This pin joins a crewed submersible to the link on its crane wire, and the whole boat hangs from it: 5 t, doubled for the ship's motion, so 98 kN. Measured from the middle of the joint, a 38.1 mm lug is flanked on each side by a 0.3 mm gap and a 12.7 mm link plate, all with 40.5 mm holes. The link must keep swinging freely on the lug, and the pin must be removable with hand tools. It is wetted by the sea on every dive. One a year.

At 98 kN a 40 mm shank in double shear carries 98 100 / (2 × 1257) = 39 MPa. Bending governs: half the load on a 16.2 mm arm gives 793 N m, or 126 MPa, below the roughly 205 MPa yield of 316. Stainless is worth its lower strength here, because paint would rub off a swinging pin.

It is turned from bar in one piece. A 62 mm head stops one end. It is round, so a pipe wrench must hold it while the nut turns. The shank is 64.7 mm long against 64.1 mm over the plates and gaps, so a washer and M20 lock nut tighten against the pin's own shoulder and never squeeze the link.

A short 21.6 mm land centres the washer, and a relief behind the thread lets the nut run fully home. The thread carries no lifting load; it only keeps the pin in place.

CAD program (FreeCAD, mm):

```python
"""Lifting pin. z = 0 is the head's underside, and the thread points to +z; the middle of the joint lies at z = 32.35."""

import FreeCAD as App
import Part
from FreeCAD import Vector


T_PLATE = 12.7
PITCH = {3: 0.5, 4: 0.7, 5: 0.8, 6: 1, 8: 1.25, 10: 1.5, 12: 1.75, 16: 2, 20: 2.5}  # ISO 261 coarse
LIFT_T = 38.1
LIFT_PIN = 40
LIFT_HEAD = 62


def half_section(*corners):
    """The outline of a round piece, as (radius, z); a third number chamfers that corner."""
    points = []
    for k, corner in enumerate(corners):
        here = Vector(corner[0], 0, corner[1])
        if len(corner) == 2:
            points.append(here)
            continue
        for i in (k - 1, (k + 1) % len(corners)):
            way = Vector(corners[i][0], 0, corners[i][1]) - here
            way.normalize()
            points.append(here + way * corner[2])
    return Part.Face(Part.makePolygon(points + [points[0]]))


def thread_end(d, shoulder, end):
    """Corners of a threaded stud from its shoulder at z up to its end, with a relief (DIN 76)."""
    root = d / 2 - 0.75 * PITCH[d]
    return (root, shoulder), (root, shoulder + 4.2), (d / 2, shoulder + 4.2), (d / 2, end, 0.75 * PITCH[d])


LIFT_GRIP = LIFT_T + 2 * T_PLATE + 1.2
d = LIFT_PIN
grip = LIFT_GRIP
head = LIFT_HEAD
land = 21.6
screw = 20
stud_length = 31

profile = half_section((0, -0.4 * d), (head / 2, -0.4 * d, 1.5), (head / 2, 0, 0.5), (d / 2, 0), (d / 2, grip, 0.5), (land / 2, grip), (land / 2, grip + 2.5),
                       *thread_end(screw, grip + 2.5, grip + stud_length), (0, grip + stud_length))
pin = profile.revolve(Vector(0, 0, 0), Vector(0, 0, 1), 360)

result = pin
Part.show(result)
```
